It holds seven air pistons that centre a tilting tube, and parts the air from the tube's space. Stations run from the housing's front; angles from the air port.

- Housing: shoulder at 33; bores 56 mm to 37.5, 65 mm from 39 to 121, 57 mm to 135. The ring enters from the rear; a cap closes at 136, with a 2 mm pin standing 3 mm, radius 25, 0°.
- Air: 4.1 bar, entering at 130. O-rings of 1.5 mm cord.
- Pistons at 47, from 60°: 11.9 mm bodies with 12 mm U-cups, 8.9 mm rods. Each stops inward on a 118° cone, 12 mm wide at radius 19.5.
- Tube: 25 mm, tilting 5.5° about station 12. Its stop ring needs a 37.4 mm land from 77.5 to 84; its 23 mm tail ends at 105.5.
- M3 hose barb, facing rearward at 125.5, radius 19.3, 180°, fed with the same air.
- 400 a year.

One piece carries pistons, stop land, seals and barb, so all of them are true to each other. It is turned from 6061-T6 tube and hard anodised for the sliding pistons.

The seven bores are drilled and reamed from outside in an indexing jig. The drill's own point leaves the cone on which each piston stops. A 14.6 mm countersink leads the U-cups in.

The end lands are 0.06 mm smaller than their bores and carry the O-rings. The rear bore is the larger, so air pushes the ring rearward with 89 mm² × 0.41 = 36 N. It is made 0.3 mm short of its space, and that push holds it against the cap.

Between piston block and rear land only a sleeve is needed. Its wall is 1.75 mm round a 42 mm bore, in which the tail swings; outside pressure loads it with about 5 MPa. A ledge at the rear takes the barb, fed by a 2 mm cross hole.

The model, in CadQuery:

```python
"""Centring ring. Z = 0 is its front face, at station 33.3, and Z runs rearward.

The air port lies at -Y, which is -90 here; angles run anticlockwise, seen from the rear.
"""

from math import radians, tan
import cadquery as cq

GIMBAL_ANGLE = 60  # one of the tube's two tilt axes, from X; the pistons are placed from it
EDGE, LEAD = 0.3, 0.5  # broken edge, lead-in chamfer
PITCH = {3: 0.5, 4: 0.7, 5: 0.8, 6: 1}
GLAND_W = 2
GLAND_DEPTH = 1.2
BODY_L = 137.5
WEB_END_Z = 33
FRONT_SEAL_D, REAR_SEAL_D = 56, 57  # stepped, so the front O-ring passes the port untouched
SPIGOT_L = 1.5
KEY_R = 25
KEY_CLEAR = 2.3
KEY_DEPTH = 3.2
STOP_LAND_D = 37.4
STACK_PLAY = 0.3  # the cap seats on the housing alone; the air holds the centring ring against the cap
CENTRING_Z, PISTONS, PISTONS_Z = WEB_END_Z + STACK_PLAY, 7, 47
CENTRING_L = BODY_L - SPIGOT_L - CENTRING_Z
SEAL_PLAY, BLOCK_D, BLOCK_L, WAIST_D, SLEEVE_WALL = 0.06, 56.8, 22.2, 41, 1.75
CENTRING_MOUTH_D, CENTRING_MOUTH_L, CENTRING_BORE, CENTRING_ROOM_D = 46, 4, 33, 46
SWING_ROOM_D, SWING_ROOM_Z, LEDGE_Z = 42, 84, 117
FRONT_GLAND, REAR_GLAND = 1.2, CENTRING_L - 3
RADIAL_BORE, ROD_BORE, SEAT_R, RADIAL_MOUTH_D = 12, 9, 19.5, 14.6
BRANCH_R, BRANCH_Z, BRANCH_THREAD_L, FEED_D, FEED_Z = 19.3, 125.5, 4, 2, 119.5  # the barb faces the open rear of the housing
BARB_THREAD = 3
POINT = tan(radians(31))  # height of a 118 degree drill point for each mm of radius


def gland(d, z, depth=GLAND_DEPTH, width=GLAND_W):
    """Corners of a seal's groove in the diameter d, from z upward, for a bore of the next whole size."""
    root = round(d) - 2 * depth
    return [(d, z), (root, z), (root, z + width), (d, z + width)]


FRONT_LAND_D, REAR_LAND_D, SWING_WALL_D = FRONT_SEAL_D - SEAL_PLAY, REAR_SEAL_D - SEAL_PLAY, SWING_ROOM_D + 2 * SLEEVE_WALL
SWING_FROM, SWING_TO = SWING_ROOM_Z - CENTRING_Z, LEDGE_Z - CENTRING_Z
CENTRING_FRONT_SIDE = [
    (FRONT_LAND_D - 2 * LEAD, 0), (FRONT_LAND_D, LEAD), *gland(FRONT_LAND_D, FRONT_GLAND), (FRONT_LAND_D, 4.7), (BLOCK_D, 5.9), (BLOCK_D, BLOCK_L)]
CENTRING_REAR_SIDE = [
    (WAIST_D, BLOCK_L), (WAIST_D, SWING_FROM - 6), (SWING_WALL_D, SWING_FROM - 1.5), (SWING_WALL_D, REAR_GLAND - 12),
    (REAR_LAND_D, REAR_GLAND - 1), *gland(REAR_LAND_D, REAR_GLAND), (REAR_LAND_D, CENTRING_L - EDGE), (REAR_LAND_D - 2 * EDGE, CENTRING_L)]
CENTRING_MOUTH = [(CENTRING_MOUTH_D, 0), (CENTRING_MOUTH_D, CENTRING_MOUTH_L), (CENTRING_BORE, CENTRING_MOUTH_L)]
CENTRING_SWING = [
    (CENTRING_BORE, BLOCK_L - 1.5), (STOP_LAND_D, BLOCK_L - 1.5), (STOP_LAND_D, SWING_FROM), (SWING_ROOM_D, SWING_FROM), (SWING_ROOM_D, SWING_TO), (CENTRING_BORE, SWING_TO)]
CENTRING_ROOM = [
    (CENTRING_BORE, BRANCH_Z - CENTRING_Z - EDGE), (CENTRING_BORE + 2 * EDGE, BRANCH_Z - CENTRING_Z), (CENTRING_ROOM_D, BRANCH_Z - CENTRING_Z), (CENTRING_ROOM_D, CENTRING_L)]


def turned(outside, inside):
    """Solid of revolution about Z, between two lists of (diameter, height) that both run upward."""
    points = [(d / 2, z) for d, z in outside + inside[::-1]]
    return cq.Workplane("XZ").polyline(points).close().revolve(360, (0, 0, 0), (0, 1, 0))


def drilling(d, depth, sink=0):
    """Room of a hole that enters at z = 0: a 90 degree countersink, the drill's point."""
    mouth = [(d, (d - sink) / 2), (sink + 2, 1)] if sink else [(d, 1)]
    return turned([(d, -depth)] + mouth, [(0, -depth - d / 2 * POINT), (0, 1)])


def radial(angle, r, z):
    """A place at radius r whose Z points outward, and whose X points down the tool."""
    return cq.Location((0, 0, 0), (0, 0, 1), angle) * cq.Location((r, 0, z), (0, 1, 0), 90)


def around(count, first=0):
    return [first + k * 360 / count for k in range(count)]


PISTON_ANGLES = around(PISTONS, GIMBAL_ANGLE - 90)  # a slot in the tube's wall, at 150, lies midway between two of them

ring = turned(CENTRING_FRONT_SIDE + CENTRING_REAR_SIDE, CENTRING_MOUTH + CENTRING_SWING + CENTRING_ROOM)

piston_bore = drilling(RADIAL_BORE, BLOCK_D / 2 - SEAT_R, sink=RADIAL_MOUTH_D)
rod_bore = cq.Workplane("XY").circle(ROD_BORE / 2).extrude((BLOCK_D - CENTRING_BORE + 3) / 2, both=True)
for a in PISTON_ANGLES:
    place = radial(a, BLOCK_D / 2, PISTONS_Z - CENTRING_Z)
    ring = ring.cut(piston_bore.val().moved(place)).cut(rod_bore.val().moved(place))

branch = (0, BRANCH_R, BRANCH_Z - CENTRING_Z)
feed = radial(90, SWING_WALL_D / 2, FEED_Z - CENTRING_Z)
result = (
    ring
    .cut(drilling(BARB_THREAD, BRANCH_THREAD_L).translate(branch))
    .cut(drilling(BARB_THREAD - PITCH[3], BRANCH_Z - FEED_Z + LEAD).translate(branch))
    .cut(drilling(FEED_D, SWING_WALL_D / 2 - BRANCH_R).val().moved(feed))
    .cut(drilling(KEY_CLEAR, KEY_DEPTH).translate((0, -KEY_R, CENTRING_L)))
)
```
